Two of these pins hold a bin's lid to its handles, so 200,000 are needed a year. Each is pushed in from the outside by hand and must come out again with pliers. Measured inward from the outer face of the lid's outer ear, it passes that ear from 0 to 7 mm (bore 18.4 mm), the fixed handle bar from 8.5 to 139.5 mm (bore 18.4 mm, narrowing evenly to 15.9), and the lid's inner ear from 140 to 147 mm (bore 14.4 mm at its far face). Beyond that, 20 mm are free. The pin stays with the lid and turns in the bar through 275 degrees, under a lid of about 0.8 kg that falls freely, outdoors for ten years.

HDPE doesn't rust, and a moulded pin can carry its own catch. A 23 mm head stops it outside. The shank starts at 18 mm and tapers with the bar's bore, then steps down to 14 mm for the inner ear.

Two barbs, 0.8 mm proud, pass the bar freely, are squeezed 0.75 mm each by the inner ear, whose bore meets their corners first, and spring out 0.5 mm beyond it. Slits 32 mm long free their arms. Bending over 24 mm strains their round outsides, 2.2 mm from the neutral axis, by 3 × 2.2 × 0.75 / 24² = 0.9 %, well within what HDPE recovers from. The 4 mm blade between the slits stays stiff and carries the ear.

A solid 18 mm shank would cool slowly and sink, so pockets from two sides leave 3 mm walls. The pin lies in the mould's parting; pockets, slits and barbs all draw without slides.

The model, in CadQuery:

```python
"""Hinge pin. It runs through ear, handle bar and ear. Its barbs click out beyond the inner ear, where pliers can squeeze them to free the lid.

X = 0 is the outer face of the lid's outer ear, under the head, and the pin runs inward along -X.
BAR_OUTER, BAR_INNER, PIN_X and CATCH_X are measured from the bin's middle instead."""

from math import radians, tan
import cadquery as cq

DRAFT = 1
RIB_DRAFT = 0.55
BAR_OUTER = 159
BAR_INNER = 28
PIN_HEAD_D, PIN_HEAD_H = 23, 3
PIN_D = 18
PIN_END_D = 14
PIN_NOSE = 8
PIN_WEB, PIN_POCKETS, PIN_BLADE, PIN_SLIT, PIN_SLIT_L = 3, 16, 4, 2, 32
BARB, BARB_ARC, BARB_PLAY = 0.8, 70, 0.5
EAR_L = 7
EAR_PLAY, EAR_FLOAT = 0.5, 1.5
PIN_X, CATCH_X = BAR_OUTER + EAR_FLOAT + EAR_L, BAR_INNER - EAR_PLAY - EAR_L  # the ears' faces under the hinge pin's head and under its barbs
PIN_GRIP = PIN_X - CATCH_X + BARB_PLAY
PIN_L = PIN_GRIP + PIN_NOSE


def slope(angle):
    return tan(radians(angle))


r, end, head = PIN_D / 2, PIN_END_D / 2, PIN_HEAD_D / 2
step, waist = BAR_INNER + 2 - PIN_X, r - (BAR_OUTER - BAR_INNER) * slope(RIB_DRAFT)
land = 0.5  # of whole shank under the head
pitch = (PIN_L - PIN_SLIT_L - land) / PIN_POCKETS

pin = (
    cq.Workplane("XY")
    .polyline([
        (PIN_HEAD_H, 0), (PIN_HEAD_H - 0.3, head - 3), (PIN_HEAD_H - 1, head - 2.5), (PIN_HEAD_H - 1.5, head - 0.2), (0.1, head), (0, r), (BAR_OUTER - PIN_X, r),
        (PIN_SLIT_L + 2 - PIN_L, waist), (step + 1, waist), (step, end), (3 - PIN_L, end), (0.2 - PIN_L, end - 1), (-PIN_L, 0),
    ])
    .close()
    .revolve(360, (0, 0, 0), (1, 0, 0))
)
barb = (
    cq.Workplane("XY")
    .polyline([(-PIN_GRIP, end - 1), (-PIN_GRIP, end + BARB), (-PIN_GRIP - 1.5, end + BARB), (2 - PIN_L, end - 1)])
    .close()
    .revolve(BARB_ARC, (0, 0, 0), (1, 0, 0))
)
for angle in (0, 180):
    pin = pin.union(barb.rotate((0, 0, 0), (1, 0, 0), angle - BARB_ARC / 2))

# Pockets leave the shank as a cross of even walls
flare = 2 * r * slope(DRAFT)
pocket = (
    cq.Workplane("XY")
    .rect(pitch - PIN_WEB, r)
    .workplane(offset=r)
    .rect(pitch - PIN_WEB + flare, r + flare)
    .loft(ruled=True)
    .val()
)
pockets = (
    cq.Workplane("XY", origin=((PIN_WEB - PIN_POCKETS * pitch) / 2 - land, 0, PIN_WEB / 2))
    .rarray(pitch, r + PIN_WEB, PIN_POCKETS, 2)
    .eachpoint(lambda loc: pocket.moved(loc), True)
)
for angle in (0, 180):
    pin = pin.cut(pockets.rotate((0, 0, 0), (1, 0, 0), angle))

# Two slits free the barbs; the stiff blade between them carries the inner ear
slits = (
    cq.Workplane("XY")
    .pushPoints([(-PIN_L, side * (PIN_BLADE + PIN_SLIT) / 2) for side in (-1, 1)])
    .slot2D(2 * PIN_SLIT_L, PIN_SLIT)
    .extrude(r, both=True, taper=-DRAFT)
)

result = pin.cut(slits)
```
